- This coloured plate lies between a toy robot's head and shoulders. It is also the outer wall for the O-ring that gives the neck its friction.
- Datum: the neck's axis on the torso's deck, front toward −y.
- Deck: flat, free to x = ±17.6 and from y = −24 to 22. It is 2.6 mm thick, with two 2.4 mm holes at x = ±14, y = 0.
- Neck: 22 mm across where the O-ring (22 × 1.5) sits. Above that it widens to 30 mm, with its underside 2.5 mm over the deck.
- The neck ends below in a fixed flange 24 mm across, and the plate has to go on over it.
- The O-ring should be squeezed by 10 to 15%.
- Load: about 80 mN·m of friction as the head is turned by hand. The plate must not turn along.
- Yearly need: 100,000.

The bore has two jobs: to pass over the 24 mm flange and to squeeze the ring. At 24.6 mm it clears the flange by 0.3 mm a side and leaves 1.3 mm for the 1.5 mm cord, a squeeze of 13%. A 0.3 mm lead-in at the top helps the ring in.

The plate is 2.3 mm thick, which leaves 0.2 mm under the neck's shoulder. The head then keeps it down, and it needs no screws.

Two pegs of 2.2 mm enter the deck's holes and stop it turning. They carry 0.08 / 0.028 = 3 N each. They are 2.2 mm long and don't come through the deck.

Its outline, 33.2 by 39.9 mm, shows in front of the neck as a coloured bib, with a bevelled upper edge. Injection-moulded ABS gives the colour without paint.

The model, in CadQuery:

```python
"""Collar. Heights count from the floor under the robot's feet: the deck, the brief's datum, lies at z = 62."""

import cadquery as cq

LEAD_IN = 0.3
NECK_Z = 64.3
COLLAR, COLLAR_HOLE_D, COLLAR_PEG_X, COLLAR_PEG_D = [(10.4, -22.4, 3), (16.6, -9, 8), (16.6, 8, 8), (10, 17.5, 3)], 24.6, 14, 2.2  # x, y
DECK_Z = 62


def both(half):
    """A symmetric outline from its +x half."""
    return half + [(-x, y, r) for x, y, r in half[::-1]]


def outline(corners, z, grow=0):
    """A closed outline of lines and corner arcs at height z, set outward by grow; the corners run counterclockwise."""
    count, points = len(corners), [cq.Vector(x, y, z) for x, y, _ in corners]
    ways = [(points[(k + 1) % count] - points[k]).normalized() for k in range(count)]
    outs = [cq.Vector(d.y, -d.x, 0) for d in ways]
    arcs = []
    for k, (_, _, r) in enumerate(corners):
        a, b = outs[k - 1], outs[k]
        middle = (a + b).normalized()
        center = points[k] - middle * (r / middle.dot(a))
        arcs.append([center + d * (r + grow) for d in (a, middle, b)])
    edges = []
    for arc, following in zip(arcs, arcs[1:] + arcs[:1]):
        edges.append(cq.Edge.makeThreePointArc(*arc))
        edges.append(cq.Edge.makeLine(arc[-1], following[0]))
    return cq.Wire.assembleEdges(edges)


def stack(corners, *levels):
    """A solid through one outline at several levels (z, grow): drafted walls, bevels and steps."""
    return cq.Solid.makeLoft([outline(corners, z, grow) for z, grow in levels], True)


collar = cq.Workplane(
    obj=stack(both(COLLAR), (DECK_Z, 0), (DECK_Z + 0.9, -0.05), (NECK_Z - 0.5, -0.6), (NECK_Z, -1.5))
)

# pegs with a lead-in at the tip
pegs = (
    cq.Workplane("XY", origin=(0, 0, DECK_Z - 2.2))
    .pushPoints([(COLLAR_PEG_X, 0), (-COLLAR_PEG_X, 0)])
    .circle(COLLAR_PEG_D / 2)
    .extrude(2.7)
)
collar = collar.union(pegs).faces("<Z").edges().chamfer(LEAD_IN)

# the hole with a lead-in at its mouth
bore = cq.Workplane("XY", origin=(0, 0, DECK_Z - 1)).circle(COLLAR_HOLE_D / 2).extrude(NECK_Z - DECK_Z + 2)
collar = (
    collar.cut(bore)
    .faces(">Z")
    .edges(cq.selectors.RadiusNthSelector(-1))
    .chamfer(LEAD_IN)
)

result = collar
```
